Design the pawl that holds a van's handbrake lever. Datum: lever pivot at (0, 0), x along the grip, y up; the pawl moves with the lever.

- It rocks on an 8 mm pin at (72, 3).
- Fixed sector: 4.76 mm thick, teeth from radius 59.4 to 62 mm before their tips are rounded to R0.25, 3° apart, steep flanks radial. At each click a steep flank lies at -16° and pushes the pawl upward with 1.8 kN.
- A knock on the release must not free it under load.
- Release: a 3.6 mm wire hook at (75.5, 29) moves 7 mm towards -x. The pawl must then clear the tips by at least 0.5 mm.
- The lever's back lies above it at y = 38.5.
- It may wander about 0.4 mm to either side of the sector's middle.
- It wears against the teeth at every click for ten years. 120,000 a year.

Wear and 1.8 kN on a small nose call for hardened steel: 42CrMo4, blanked, with the nose's flanks broached, then quenched and tempered to 50 HRC. Between the rounded tips, about 1.25 mm of flat flank bears over 3.42 mm of thickness, which is 420 MPa. The pawl is 1.34 mm thinner than the sector, so it stays fully on the tooth when it wanders.

The nose's holding flank is radial, like the tooth's. The line from nose to pin stands 18° off the push, on the side that turns the nose inward. Load therefore seats it, up to a friction coefficient of 0.32.

The hook's eye is 26 mm above the pin, so 7 mm of travel rocks the pawl by 15° and lifts the nose's tip about 4 mm clear. The closest part is then the body round the pin: it reaches 9 mm from the pin's axis and passes the rounded tips by 1.3 mm. Pin bore and eye are 8.2 and 4.2 mm, free to turn.

The model, in CadQuery:

```python
"""Pawl."""

from math import cos, radians, sin
import cadquery as cq

AXIS_Y = 29
PAWL_PIN = (8, 6.5, 13, 9.5)
PLAY = 0.2
ROOT_R = 59.4
NOSE_ROUND = 0.35
PAWL_T = 3.42  # thinner than the sector, to allow for its side play
NOSE_ANGLE, PAWL_AT, PAWL_HUB, PAWL_TAIL = -16, (72, 3), 8.8, 6.5
STROKE = 7
ROD_EYE = 4.2
HOOK_X = PAWL_AT[0] + STROKE / 2


def polar(r, angle):
    return r * cos(radians(angle)), r * sin(radians(angle))


PAWL = [(*polar(ROOT_R + 0.05, NOSE_ANGLE), NOSE_ROUND), (*polar(66.5, NOSE_ANGLE), 1.5), (PAWL_AT[0] + PAWL_HUB + 2, PAWL_AT[1] - 5, 9),
        (HOOK_X + PAWL_TAIL, AXIS_Y + PAWL_TAIL, 5.5), (HOOK_X - PAWL_TAIL, AXIS_Y + PAWL_TAIL, 5.5), (PAWL_AT[0] - PAWL_HUB, PAWL_AT[1] + 2, 12),
        (*polar(63.2, NOSE_ANGLE + 4), 3)]


pawl = cq.Workplane("XY").polyline([c[:2] for c in PAWL]).close().extrude(PAWL_T / 2, both=True)
for x, y, r in PAWL:
    pawl = pawl.edges("|Z").edges(cq.selectors.NearestToPointSelector((x, y, 0))).fillet(r)

pawl = (
    pawl.faces(">Z").workplane(origin=(0, 0, 0))
    .pushPoints([PAWL_AT]).hole(PAWL_PIN[0] + PLAY)
    .faces(">Z").workplane(origin=(0, 0, 0))
    .pushPoints([(HOOK_X, AXIS_Y)]).hole(ROD_EYE)
)

result = pawl
```
